Two side walls, identical left and right, join a survey aircraft's firewall to the plate that carries its 0.38 kg motor, and must keep the mount stiff enough not to sway at the propeller's 138 Hz. Measured from the thrust line and the firewall's front face, the firewall is 6 mm thick and reaches about 38 mm up and 75 mm down, the motor plate is 6 mm thick, 60 mm high and has its rear face 91 mm ahead, and 3 mm panels close the box with their middles 28.5 mm above and below, each with a tab 24 mm wide at mid-length. A speed controller 34 mm wide is tied to one wall, centred 2 mm below the line and 39 mm ahead. The motor pulls with 32 N and weighs 15 N in a 4 g pull-out; 60 walls are made yearly.

Stiffness comes from a closed box, so each wall can be thin: 3 mm birch plywood, cut by laser and varnished except where it is glued.

The wall is 63 mm high at the motor plate and deepens to 88 mm at the firewall, where the overhung motor bends it most. Two tabs, 14 and 18 mm wide with their middles 66 mm apart, pass through the firewall and take that bending as a couple. One 24 mm tab enters the motor plate. All are 6 mm long, the thickness of the wood that they enter.

The lower panel's tab has a closed slot. The upper one has a notch, because that panel lies level with the top edge.

Two small slots, 37 mm apart, take the tie round the speed controller. Both walls have them, so that one cut piece serves left and right.

The part in build123d (millimetres):

```python
"""Motor box cheek. x counts down from the thrust line, y forward from the firewall."""

from types import SimpleNamespace as Sizes
from build123d import *

PLAY = 0.3  # of tabs, tubes and plugs that are bonded into cut or sintered holes; a jig lines them up
PLY, THICK_PLY = 3, 6
CONTROLLER, CONTROLLER_AT = (34, 70, 14), (2, -122)  # on the motor box's right cheek: down from the thrust line, and along it
ADAPTER = Sizes(d=24, body=11, stud=31, thread=8, bore=5, reamed=7, drill=4.8, drilled=8, circle=16)
MOTOR = Sizes(d=42.5, length=50, front=-ADAPTER.body, base=38, stator=35, holes=25, shaft=6, face=5.8)  # 4250 outrunner, 4 x M3 on 25 behind and on 16 in front
CROSS_T = 3
CROSS_Z = MOTOR.front - MOTOR.length - CROSS_T
MOTOR_BOX = Sizes(length=91, half_width=36, half_height=30, gusset=58, tab=24, cheek_tabs=((-20, 14), (46, 18)), lid_tabs=(14, 16))
BOX_FRONT = CROSS_Z - THICK_PLY
FIREWALL_Z = BOX_FRONT - MOTOR_BOX.length  # its front face
LID_DROP = MOTOR_BOX.half_height - PLY / 2

b = MOTOR_BOX
with BuildPart() as cheek:
    with BuildSketch():
        Polygon((-b.half_height, 0), (b.gusset, 0), (b.half_height + PLY, b.length), (-b.half_height, b.length), align=None)
        for x, width in b.cheek_tabs:
            with Locations((x, 0)):
                Rectangle(width, 2 * THICK_PLY)
        with Locations((0, b.length)):
            Rectangle(b.tab, 2 * THICK_PLY)
        with Locations((LID_DROP, b.length / 2), (-LID_DROP, b.length / 2)):
            Rectangle(PLY + PLAY, b.tab + PLAY, mode=Mode.SUBTRACT)
        with Locations((CONTROLLER_AT[0], CONTROLLER_AT[1] - FIREWALL_Z)):
            with GridLocations(CONTROLLER[0] + 3, 0, 2, 1):  # for the speed controller's tie
                Rectangle(3, 5, mode=Mode.SUBTRACT)
    extrude(amount=PLY)

result = cheek.part
```
